- Joins an encoder's glass disc to the end of a motor shaft and runs in the encoder's own bearings.
- Datum: the shaft's shoulder, z = 0, z away from the motor.
- Shaft stub: 7.98 mm across, 18 long, M4 thread 10 deep in its end. The hub must be drawn hard against the shoulder and come off again for service.
- Two bearings, 12 x 21 x 5, side by side from z = 3 to 13; inner rings 14.9 mm outside.
- Disc: 39 mm across, bore 14, 1 thick, front face at z = 16. Its 2,500 lines lie at radius 17.5, so one line is 0.044 mm.
- A fixed board with a 16 mm bore surrounds the hub at z = 19 to 20.6.
- 2000 rpm, warm, no corrosion debris near the disc. 6,000 a year.

Runout matters most here, since a line is only 0.044 mm wide. Bore, journal and flange are therefore turned in one chucking. Free-cutting stainless 303 needs no coating that would change the fits or flake onto the disc.

The bore is 8 mm and 20 deep, 2 mm more than the stub. A 3 mm web with a 4.5 mm hole closes it, so the M4 screw pulls on the web and seats the hub on the shoulder before the stub can bottom.

The journal is 12.01 mm, a light press in the bearings, with a 2 mm wall. A 14.5 mm collar stops them at z = 13 and touches only the inner ring. A 22 mm flange supports the disc at z = 16. The disc's seat is 13.9 mm, which leaves 0.05 mm all round to centre the disc before the glue sets, and it passes the board with 1 mm to spare.

The model, in CadQuery:

```python
"""Encoder hub.

The shaft's shoulder is at z = 1 here, so every z is 1 mm more than in the brief.
"""

import cadquery as cq

CLEAR = {2: 2.2, 3: 3.4, 4: 4.5, 5: 5.5, 6: 6.6}
ENCODER_BEARING = (12, 21, 5)
GLUE = 0.05
STUB_D = 8
NEST_Z = 4
NEST_TOP = NEST_Z + 2 * ENCODER_BEARING[2]
HUB_Z, HUB_TOP, HUB_COLLAR, HUB_FLANGE, HUB_WEB = 1, 24, 14.5, 22, 3
DISC_BORE = 14
DISC_Z = 17


def section(points):
    """A half section of (radius, z), to revolve about z."""
    return cq.Workplane("XZ").polyline(points).close()


HUB_JOURNAL = (ENCODER_BEARING[0] + 0.01) / 2
HUB_FRONT = [(HUB_JOURNAL - 0.3, HUB_Z), (HUB_JOURNAL, HUB_Z + 0.3), (HUB_JOURNAL, NEST_TOP), (HUB_COLLAR / 2, NEST_TOP), (HUB_COLLAR / 2, NEST_TOP + 1), (HUB_FLANGE / 2, NEST_TOP + 1), (HUB_FLANGE / 2, DISC_Z)]
HUB_REAR = [(DISC_BORE / 2 - GLUE - 0.3, HUB_TOP), (DISC_BORE / 2 - GLUE, HUB_TOP - 0.3), (DISC_BORE / 2 - GLUE, DISC_Z)]
HUB_BORE = [(STUB_D / 2 + 0.3, HUB_Z), (STUB_D / 2, HUB_Z + 0.3), (STUB_D / 2, HUB_TOP - HUB_WEB), (CLEAR[4] / 2, HUB_TOP - HUB_WEB), (CLEAR[4] / 2, HUB_TOP)]

hub = section([*HUB_FRONT, *HUB_REAR[::-1], *HUB_BORE[::-1]]).revolve(360, (0, 0), (0, 1))

result = hub
```
